Two rollers keep a welding carriage at a fixed distance from an upright steel plate. They roll along it at up to 1,650 mm/min, just above the weld, through scale, dust and spatter. Please design the roller.

It turns on an upright steel pin. The journal is 13.9 mm across and 7.0 mm long, between the pin's head below and the arm above. From the axis, the arm's nose reaches 16 mm toward the upright plate, and the room at each side is 23 mm. The roller alone may touch the plate.

Side load is 120 N. There will be no lubrication in service, and worn rollers are replaced in the rental depot. Make 800 a year.

The rim rubs on scale and the bore runs dry, so the surface has to be hard. I choose aluminium 7075-T6, hard anodised to 25 µm. Rim and bore are turned in one chucking, so that they run true to each other.

The diameter is 42 mm. That puts the rim 5 mm ahead of the arm's nose and leaves 2 mm at each side. At full speed the roller makes only 12.5 turns a minute.

The bore is 14 mm, which gives 0.1 mm of play on the journal before coating. The pressure in it is 120 / (14 × 6.1) = 1.4 MPa, low enough for slow dry running. At 6.7 mm high the roller has 0.3 mm of end play, so fine dust does not jam it at once.

The rim's edges have 1 mm chamfers, to ride over spatter. Those of the bore are 0.3 mm.

The model, in build123d:

```python
"""Guide roller."""

import math
from build123d import *

PZ = (0, 0, 1)


def tan(angle):
    return math.tan(math.radians(angle))


def frame(at, z=PZ, x=None):
    """The place whose origin lies at `at`, with its Z along z."""
    return Plane(origin=at, x_dir=x, z_dir=z).location


GUIDE_ROLLER_D = 42
GUIDE_ROLLER_H = 6.7
ROLLER_BORE = 14


def eased(section):
    """The corners of a half section (r, z); a third number breaks that corner by a chamfer."""
    points = []
    for before, (r, z, *chamfered), after in zip(section[-1:] + section[:-1], section, section[1:] + section[:1]):
        if chamfered:
            points += [(r + (p[0] - r) * chamfered[0] / math.dist(p[:2], (r, z)), z + (p[1] - z) * chamfered[0] / math.dist(p[:2], (r, z)))
                       for p in (before, after)]
        else:
            points.append((r, z))
    return points


def half_section(section):
    with BuildSketch(Plane.XZ) as half:
        Polygon(*eased(section), align=None)
    return half.sketch


def hole_shape(hole):
    r, mouth = hole.d / 2, max(hole.sink, hole.d) / 2
    section = [(0, -0.5), (mouth, -0.5), *([(mouth, 0), (r, mouth - r)] if hole.sink else []), (r, hole.depth)]
    if hole.blind and hole.kind in ("drill", "tap", "ream"):
        section += [(hole.pilot / 2, hole.depth), (hole.pilot / 2, hole.pilot_depth)] * (hole.kind != "drill")
        section.append((0, hole.pilot_depth + hole.pilot / 2 / tan(70)))
    else:
        section.append((0, hole.depth))
    return Solid.revolve(Face(Wire.make_polygon([(u, 0, v) for u, v in section])), 360, Axis.Z).moved(frame(hole.at, hole.along))


def make_holes(holes):
    """Drills, reams and taps the piece that is being built."""
    add([hole_shape(hole) for hole in holes], mode=Mode.SUBTRACT)


ROLLER_SECTION = [(ROLLER_BORE / 2, 0, 0.3), (GUIDE_ROLLER_D / 2, 0, 1), (GUIDE_ROLLER_D / 2, GUIDE_ROLLER_H, 1), (ROLLER_BORE / 2, GUIDE_ROLLER_H, 0.3)]
section = ROLLER_SECTION
holes = ()

with BuildPart() as piece:
    revolve(half_section(section), Axis.Z)
    if holes:
        make_holes(holes)

result = piece.part
```
